Vapour must not escape between a waste funnel and its closed lid. Please design the sealing ring that the lid carries.

Heights are from the lid's inner ceiling, downward. The lid is HDPE and offers a round wall, 72.07 mm outside radius at the ceiling and 72.0 at 5.3 mm down. The ring must be fixed there for good and leave no gap for vapour. The funnel's rim is 1.3 mm down. Its mouth has a radius of 78.3 mm, flaring to 79.2 over the top 1.5 mm. The lid swings on a pin 88 mm from the axis and 4.3 mm down, so whatever seals has to leave the mouth on that arc.

The lid should open with no more than 30 N at its front edge, and the rim may be slightly out of round. Methanol and acetonitrile vapour, 5 to 60 °C. 6,000 a year.

The ring is HDPE like the lid, so the two can be spin-welded, which closes the joint all round. It is injection moulded.

A 2 mm sleeve slides over the lid's wall. Its lower part carries 0.35 mm of extra stock on the inside, 2.2 mm high. Spinning melts this stock in shear until the sleeve meets the ceiling. Six dogs on the lower edge take the welder's driver.

The seal is a thin lip on a 1 mm web. It is 78.6 mm in radius, 0.3 mm more than the mouth, so it bends to follow a rim that is not quite round. The web stays 0.5 mm clear of the ceiling and is free to flex.

The lip touches about 6.7 mm down, below the flare and 2.4 mm below the pin. It therefore moves inward, away from the wall beside the hinge, as the lid starts to rise.

The model, in OpenSCAD:

```openscad
// Lid ring. A hanging lip that plugs the funnel's mouth, on a sleeve that is spun onto the lid's wall: its stock melts in shear until it meets the ceiling.
// Z runs upward from the sleeve's lower edge; the lid's ceiling, from which the brief measures down, is at Z = RING_H.

$fn = 360;

MOUTH_R = 78.3;
RING_WALL_R = 72;
RING_DRAFT = 0.07;
RING_H = 5.3;
RING_T = 2;
RING_WEB = 1;
LIP_DROP = 2.8;
RING_PRESS = 0.3;
WELD_STOCK = 0.35;
WELD_H = 2.2;
WEB_PLAY = 0.5;
DOG_W = 4;
DOG_H = 1.5;

eps = 0.01;

sleeve = RING_WALL_R + RING_T;
root = MOUTH_R - 1.1;
lip = MOUTH_R + RING_PRESS;
web = RING_H - WEB_PLAY - RING_WEB;
stock = RING_WALL_R - WELD_STOCK;
pilot = RING_WALL_R + RING_DRAFT;

function xy(point) = [point[0], point[1]];
function unit(v) = v / norm(v);

// The arc of radius r that rounds corner p between its neighbours a and b
function arc(a, p, b, r, steps = 12) =
    let (
        u = unit(a - p),
        v = unit(b - p),
        half = acos(u * v) / 2,
        inward = unit(u + v),
        centre = p + inward * r / sin(half),
        middle = atan2(-inward[1], -inward[0]),
        turn = u[0] * v[1] - u[1] * v[0] < 0 ? 1 : -1
    )
    [for (i = [0 : steps])
        let (angle = middle + turn * (90 - half) * (2 * i / steps - 1))
        centre + r * [cos(angle), sin(angle)]];

// A profile of (radius, height) revolved about Z; a third number rounds that corner.
module turned(profile) {
    n = len(profile);
    rotate_extrude()
        polygon([
            for (i = [0 : n - 1])
                let (p = profile[i])
                each len(p) == 3
                    ? arc(xy(profile[(i + n - 1) % n]), xy(p), xy(profile[(i + 1) % n]), p[2])
                    : [p]
        ]);
}

union() {
    turned([
        [stock, 0],
        [sleeve - 0.1, 0],
        [sleeve, web, 0.4],
        [root - 0.75, web, 0.4],
        [lip - 1.3, -LIP_DROP],
        [lip - 0.7, -LIP_DROP],
        [lip, 1.2 - LIP_DROP],
        [lip, 1.6 - LIP_DROP],
        [lip - 0.7, 2.3 - LIP_DROP],
        [root, web + RING_WEB],
        [sleeve, web + RING_WEB],
        [sleeve - 0.1, RING_H],
        [pilot + 0.2, RING_H],
        [pilot, WELD_H + 0.5],
        [stock + 0.03, WELD_H]
    ]);

    // dogs for the welder's driver
    for (i = [0 : 5])
        rotate([0, 0, 30 + 60 * i])
            translate([RING_WALL_R + RING_T / 2, 0, -DOG_H])
                linear_extrude(DOG_H + eps)
                    square([RING_T - 0.4, DOG_W], center = true);
}
```
